We need the plate that closes a robot's drum under its lidar slot, carries the top's posts and keeps spills off the electronics. Its top is 262 mm above the floor. Coordinates are x sideways, y rearward from the centre.

The drum's inside radius is 221 mm, flattened in front to y = -211.5. A 3 mm foam strip seals the edge. The lidar's 76 mm head rises at y = -138. Solid posts, with 14 mm pilots and M6 bolts, stand at (±122, 10) and press down with up to 750 N each. Hollow posts at (±78, 135) pull up with up to 270 N each; cables pass along the axis of the one at x = 78, where a 21 mm bushing must fit, a stop button's terminals reach down through the other, and three M3 screws each sit on a 14.5 mm radius. A drain hose needs a 20 mm grommet hole at (0, 147).

Below are two ledges, x = 98 to 142, on webs at x = ±99, with M3 nuts at (±112, 135). Four more M3 nuts lie at radius 203, 55 degrees from front and rear. 1,000 a year.

One flat plate of 3 mm S235, laser cut, does all of this without a tool. The front posts stand 23 mm outside the webs: 750 N x 23 mm = 17 N m. Over 100 mm of plate width that is 17,250 / 150 = 115 MPa, even without help from the ledges. At 2 mm it would be 259 MPa, above yield.

The outline is a 219 mm radius with a flat at y = -209.5, so it stays 2 mm off the wall all round and squeezes the 3 mm foam by a third. The lidar hole is 82 mm, 3 mm clear all round, for a soft seal below.

Pilot holes are 14.5 mm and locate the front posts. The hollow posts' screws thread into the plate itself, which saves six nuts. The six hold-down screws are countersunk. Powder coat protects the plate from spills.

The model, in FreeCAD:

```python
"""Deck; z = 0 is its underside, 259 mm above the floor."""

import math
import FreeCAD as App
import Part
from FreeCAD import Vector

PLATE_T = 3
WELL_Y = 135
DRAIN_AT = (0, 147)
DECK_TOP = 262
DECK_SCREW_R = 203
DECK_GAP = 2
DECK_ANCHOR = (112, WELL_Y)  # holds the deck down on each ledge beside the hollow post
POST_X, POST_Y = 122, 10
POST_PILOT_D = 14
CABLE_POST_X = 78
CABLE_POST_BOLT_R = 14.5
CABLE_HOLE = 21
LIDAR_Y = -138
LIDAR_D = 76
DRUM_R = 224
WALL = 3
SEAM = 55  # degrees from the front to the outer hold-down screws there; the rear ones mirror them
FACET_Z, FACET_LEAN = 202, 9
GROMMET_HOLE = 20
CLEAR = {3: 3.4, 4: 4.5, 5: 5.5, 6: 6.6, 10: 11}  # ISO 273 medium
SINK_D = 6.72  # ISO 10642 M3
SIDES = (1, -1)


def polar(radius, bearing):
    return radius * math.sin(math.radians(bearing)), -radius * math.cos(math.radians(bearing))


SEAMS = (SEAM, 180 - SEAM, 180 + SEAM, -SEAM)
POSTS = [(s * POST_X, POST_Y) for s in SIDES]
CABLE_POSTS = [(s * CABLE_POST_X, WELL_Y) for s in SIDES]
CABLE_POST_BOLTS = [polar(CABLE_POST_BOLT_R, a) for a in (60, 180, 300)]
CABLE_POST_SCREWS = [(x + u, y + v) for x, y in CABLE_POSTS for u, v in CABLE_POST_BOLTS]
DECK_SCREWS = [polar(DECK_SCREW_R, a) for a in SEAMS]
DECK_ANCHORS = [(s * DECK_ANCHOR[0], DECK_ANCHOR[1]) for s in SIDES]


def deck_outline():
    radius = DRUM_R - WALL - DECK_GAP
    flat = radius - (DECK_TOP - FACET_Z) * math.tan(math.radians(FACET_LEAN))
    half = math.sqrt(radius**2 - flat**2)
    right, left = Vector(half, -flat, 0), Vector(-half, -flat, 0)
    rim = Part.Arc(right, Vector(0, radius, 0), left).toShape()
    front = Part.LineSegment(left, right).toShape()
    return Part.Face(Part.Wire([rim, front]))


deck = deck_outline().extrude(Vector(0, 0, PLATE_T))

holes = []
for d, spots in (
    (LIDAR_D + 6, [(0, LIDAR_Y)]),
    (POST_PILOT_D + 0.5, POSTS),
    (CABLE_HOLE, CABLE_POSTS),
    (GROMMET_HOLE, [DRAIN_AT]),
    (3, CABLE_POST_SCREWS),
    (CLEAR[3], DECK_SCREWS + DECK_ANCHORS),
):
    for x, y in spots:
        holes.append(Part.makeCylinder(d / 2, PLATE_T + 2, Vector(x, y, -1)))
deck = deck.cut(holes)

# 90 degree countersinks, as deep as their radius
sinks = [
    Part.makeCone(0, SINK_D / 2, SINK_D / 2, Vector(x, y, PLATE_T - SINK_D / 2))
    for x, y in DECK_SCREWS + DECK_ANCHORS
]
deck = deck.cut(sinks)

result = deck.removeSplitter()
Part.show(result)
```
